This is the foot of a mould press that weighs 11 t, plus moulds of 6.5 t. Everything else is welded to it or stands on it. Positions are from the machine's middle (x) and the columns' front faces (y, to the rear).

- Two side beams, each 180 wide, stand at x 1355 to 1535 on both sides, from y -470 to 775. They carry the columns.
- A cover leg with a 106 x 56 shoe stands at x ±1455, y -510.
- A braking resistor sits at y 480, with its M6 fixings at x 532 and 968.
- It rests on levelling mounts of 200 x 200 with M20 screws, good for 60 kN each.
- A trolley's feet come in from the front, as far as y -450, anywhere within x ±1100.
- Dry hall. Ten a year.

Machine and moulds come to 17.5 t, or 172 kN. The side beams bring nearly all of it down at the plate's two ends, so I count on the four corner mounts alone. They carry 43 kN each on average, 72% of their rating, which leaves 17 kN each for uneven loading.

I flame-cut the plate from 50 mm S355, which welds well to the beams. At ten a year a cut plate needs no tooling. It measures 3100 x 1600. Its two ends are 200 wide, the width of a mount, and run the full depth under the side beams and cover legs.

Between them the plate is cut back to y -390 in front, 60 mm clear of the trolley's feet. The same cut behind, to y 590, takes off another 320 kg or so. Corners of radius 200 lead the force from the ends into the middle.

Four mounts sit at the corners. Two more, at x 0, support the long middle. Their holes are 22 for M20, and two M6 threads take the resistor.

The part in CadQuery (millimetres):

```python
"""Base plate."""

import cadquery as cq

FOOT = 200
BASE_X, BASE_FRONT, BASE_REAR, BASE_T = 1550, -700, 900, 50
WAIST_FRONT, WAIST_REAR, WAIST_R = -390, 590, 200
FEET = [(s * (BASE_X - FOOT / 2), y) for s in (-1, 1) for y in (BASE_FRONT + FOOT / 2, BASE_REAR - FOOT / 2)] + [(0, WAIST_FRONT + 120), (0, WAIST_REAR - 120)]
RESISTOR_AT = (750, 480)
RESISTOR_PITCH = 436
PITCH = {3: 0.5, 4: 0.7, 5: 0.8, 6: 1, 8: 1.25, 10: 1.5, 12: 1.75, 16: 2, 20: 2.5, 24: 3, 32: 1.5, 36: 3, 56: 4}
CLEAR = {3: 3.4, 5: 5.5, 6: 6.6, 8: 9, 10: 11, 12: 13.5, 16: 17.5, 20: 22}


def tapped(size, thread):
    """Threads of that depth, drilled three pitches deeper."""
    d = size - PITCH[size]
    depth = thread + 3 * PITCH[size]
    return (
        cq.Workplane("XZ")
        .polyline([
            (0, 0),
            (size / 2, 0),
            (size / 2, -thread),
            (d / 2, -thread),
            (d / 2, -depth),
            (0, -depth - 0.3 * d),
        ])
        .close()
        .revolve(360, (0, 0, 0), (0, 1, 0))
    )


RESISTOR_SCREWS = [(RESISTOR_AT[0] + a * RESISTOR_PITCH / 2, RESISTOR_AT[1]) for a in (-1, 1)]

waists = (
    cq.Workplane("XY")
    .pushPoints([(0, WAIST_FRONT - 500), (0, WAIST_REAR + 500)])
    .rect(2 * (BASE_X - FOOT), 1000)
    .extrude(BASE_T)
)

result = (
    cq.Workplane("XY")
    .center(0, (BASE_FRONT + BASE_REAR) / 2)
    .rect(2 * BASE_X, BASE_REAR - BASE_FRONT)
    .extrude(BASE_T)
    .cut(waists)
)

# inner corners of the waist
result = (
    result.edges("|Z")
    .edges(cq.selectors.BoxSelector(
        (-BASE_X + FOOT - 1, WAIST_FRONT - 1, -1),
        (BASE_X - FOOT + 1, WAIST_REAR + 1, BASE_T + 1),
    ))
    .fillet(WAIST_R)
)

result = (
    result.faces(">Z")
    .workplane(origin=(0, 0, BASE_T))
    .pushPoints(FEET)
    .hole(CLEAR[20])
)

for x, y in RESISTOR_SCREWS:
    result = result.cut(tapped(6, 14).translate((x, y, BASE_T)))
```
